A cover is needed for the right thigh of a toy robot, to hide two pivot screws and yet come off by hand when the leg has to be removed. It sits on a flat ABS face. From the hip axis, this face has peg holes for 2 mm pegs at 5.4 mm behind and 6 below, and at 24.5 behind and 3.4 below, each 3.1 mm deep with crush ribs. The leg can slide 0.2 mm inward on its pin, so a screw head 4 mm across stands 0.6 to 0.8 mm proud of the face, in a 7 mm hole at the hip axis. Behind it lies a 7 mm wide slot; its round ends are centred 14 mm back and 1 above the axis, and 28 mm back and 5 above. The robot's arm swings down until it strikes this cover, which is its only stop. Yearly need: 100,000.

The cover is a shallow ABS lid, because ABS takes the knocks of the arm and matches the rest of the armour. Its main level is 3.4 mm high, hollowed to leave a roof of 1.2 mm. Under the notch, which reaches over the edge of the screw head, the hollow is only 1 mm deep, and the roof 0.9 mm. That clears the head by 0.4 mm while it stands 0.6 mm proud, and by 0.2 mm when the leg slides in. A hollow 0.8 mm deep would then leave nothing, and the turning head could rub. Its outline reaches about 6 mm ahead of the hip axis and 33 mm behind, which covers the hole and the whole slot.

Two pegs, 2 mm across and 2.8 mm long, stand on 3 mm posts inside. They crush the ribs of their holes, so the cover stays on without a screw and can be prised off. They stop 0.3 mm short of the holes' depth and let the rim seat first.

Everything outside slopes away from the rim, save the inner sides of the hatch grooves, which are upright but only 0.4 mm high: a raised panel to 5.2 mm, blocks, a notch and two hatch outlines. These are decoration, and they all release in a mould that simply opens and shuts, parted on the rim.

The model, in FreeCAD:

```python
"""Right armour. The hip axis is at x = 0, y = 48; y runs up, and z outward from the rim at z = 0.

It is drawn for the left thigh, with x to the rear, and mirrored at the end, so that x then runs forward.
"""

import math
import FreeCAD as App
import Part
from FreeCAD import Vector

DRAFT = 1.2
CORE_DRAFT = 0.7  # on bosses, bores and ribs
PEG_D = 2
PEG_L = 2.8
ARMOUR = [(-6.5, 48, 0.5), (-5.1, 53.5, 0.6), (10, 57.1, 60), (33.4, 58.9, 0.8), (33.4, 46.5, 1), (21, 37.4, 1), (13, 37.6, 6), (-2.5, 35.1, 2), (-6.1, 35.1, 0.6), (-6.1, 37.6), (-5, 39), (-5, 46.5)]
ARMOUR_H, ARMOUR_PANEL_H = 3.4, 5.2
ARMOUR_PANEL = [(8, 40), (8.5, 51), (17, 54.8, 8), (30.8, 56), (30.8, 47), (20, 40.8, 4)]
ARMOUR_NOTCH = [(-8, 48), (1.4, 45.4), (1.4, 39.8), (-8, 37)]
ARMOUR_BLOCKS = [(4.6, 9, 39.6, 42.6, 4.7), (4.6, 9.4, 45.6, 48.8, 4.7), (26.6, 30.6, 48.8, 52.6, 5.8)]  # x0, x1, y0, y1, high
ARMOUR_PIT = (13, 17.6, 45, 48.6)
ARMOUR_HATCHES = [[(17.4, 54.6), (20, 50.2), (24, 50.6), (25.6, 55.4)], [(19.4, 41.8), (19.6, 45), (23.6, 47.6), (27.4, 45.8)]]
ARMOUR_PEGS = [(5.4, 42), (24.5, 44.6)]
THROUGH = 40


def slope(degrees):
    return math.tan(math.radians(degrees))


def box(x0, x1, y0, y1):
    return [(x0, y0), (x1, y0), (x1, y1), (x0, y1)]


def outline(corners, inset=0.0, z=0.0):
    """The edges of the closed outline through the corners, moved in by inset."""
    spots = [Vector(c[0], c[1], z) for c in corners]
    count = len(spots)
    hand = math.copysign(1, sum(spots[k - 1].cross(spots[k]).z for k in range(count)))
    bends = []
    for k, corner in enumerate(corners):
        come = (spots[k] - spots[k - 1]).normalize()
        go = (spots[(k + 1) % count] - spots[k]).normalize()
        turn = math.atan2(come.cross(go).z, come.dot(go))
        inward = Vector(0, 0, hand).cross(come + go).normalize()
        tip = spots[k] + inward * (inset / math.cos(turn / 2))
        if len(corner) == 2:
            bends.append([tip])
            continue
        convex = math.copysign(1, turn * hand)
        radius = max(corner[2] - convex * inset, 0.2)
        reach = radius * abs(math.tan(turn / 2))
        bends.append([tip - come * reach, tip + inward * (convex * radius * (1 / math.cos(turn / 2) - 1)), tip + go * reach])
    edges = []
    for k, bend in enumerate(bends):
        if len(bend) == 3:
            edges.append(Part.Arc(*bend).toShape())
        edges.append(Part.LineSegment(bend[-1], bends[(k + 1) % count][0]).toShape())
    return edges


def ruled_loft(outlines):
    """Straight from outline to outline, with true planes wherever a side is flat."""
    faces = [Part.Face(Part.Wire(edges)) for edges in (outlines[0], outlines[-1])]
    for lower, upper in zip(outlines, outlines[1:]):
        for a, b in zip(lower, upper):
            if isinstance(a.Curve, Part.Line):
                a0, a1 = [v.Point for v in a.Vertexes]
                b0, b1 = [v.Point for v in b.Vertexes]
                faces.append(Part.Face(Part.makePolygon([a0, a1, b1, b0, a0])))
            else:
                faces += Part.makeLoft([Part.Wire([a]), Part.Wire([b])], False, True).Faces
    return Part.makeSolid(Part.makeShell(faces))


def pad(corners, top, edge=0.0, inset=0.0, base=0.0, draft=DRAFT):
    """A drafted prism that narrows from base to top (either may be the higher), with a bevel of edge round its top."""
    way, high = math.copysign(1, top - base), abs(top - base)
    lean = (high - edge) * slope(draft)
    levels = [(inset, base), (inset + lean, top - way * edge)]
    if edge:
        levels.append((inset + lean + edge, top))
    return ruled_loft([outline(corners, *level) for level in levels])


def block(x0, x1, y0, y1, top, edge=0.0, **how):
    return pad(box(x0, x1, y0, y1), top, edge, **how)


def sunk(corners, floor, grow=0.0):
    """A prism that widens upward from floor: a recess in the outside, or a rib that hangs in the inside."""
    return pad(corners, floor + THROUGH, inset=-grow, base=floor, draft=-CORE_DRAFT)


def tower(at, d):
    """A round that widens upward from the rim: a boss that hangs in the inside."""
    return Part.makeCone(d / 2, d / 2 + THROUGH * slope(CORE_DRAFT), THROUGH, Vector(*at, 0))


def peg(at):
    shaft = Part.makeCylinder(PEG_D / 2, PEG_L - 0.3, Vector(*at, 0.3 - PEG_L))
    tip = Part.makeCone(PEG_D / 2 - 0.3, PEG_D / 2, 0.3, Vector(*at, -PEG_L))
    return shaft.fuse(tip)


def make_left_armour():
    room = pad([corner[:2] for corner in ARMOUR], ARMOUR_H - 1.2, 0.6, inset=1.2)
    room = room.fuse(pad(ARMOUR_PANEL, ARMOUR_PANEL_H - 1.8, inset=1.8)).removeSplitter()
    room = room.cut(sunk(ARMOUR_NOTCH, 1, 1))  # under the notch, the hollow still clears the hip's screw head
    for at in ARMOUR_PEGS:
        room = room.cut(tower(at, PEG_D + 1))

    armour = pad(ARMOUR, ARMOUR_H, 0.9)
    armour = armour.fuse(pad(ARMOUR_PANEL, ARMOUR_PANEL_H, 1.4, base=ARMOUR_H - 0.2)).removeSplitter()
    for size in ARMOUR_BLOCKS:
        armour = armour.fuse(block(*size, 0.4, base=ARMOUR_H - 0.2)).removeSplitter()
    armour = armour.cut(pad(ARMOUR_NOTCH, ARMOUR_H - 1.5, base=ARMOUR_H + 0.1, inset=-0.7, draft=25))
    armour = armour.cut(block(*ARMOUR_PIT, ARMOUR_PANEL_H - 0.8, base=ARMOUR_PANEL_H + 0.1, draft=30))
    for hatch in ARMOUR_HATCHES:
        armour = armour.cut(sunk(hatch, ARMOUR_PANEL_H - 0.4).cut(pad(hatch, THROUGH + 9, inset=0.5, draft=0)))
    armour = armour.cut(room)
    for at in ARMOUR_PEGS:
        armour = armour.fuse(peg(at))
    return armour.removeSplitter()


part = make_left_armour()

result = part.mirror(Vector(0, 0, 0), Vector(1, 0, 0))
Part.show(result)
```
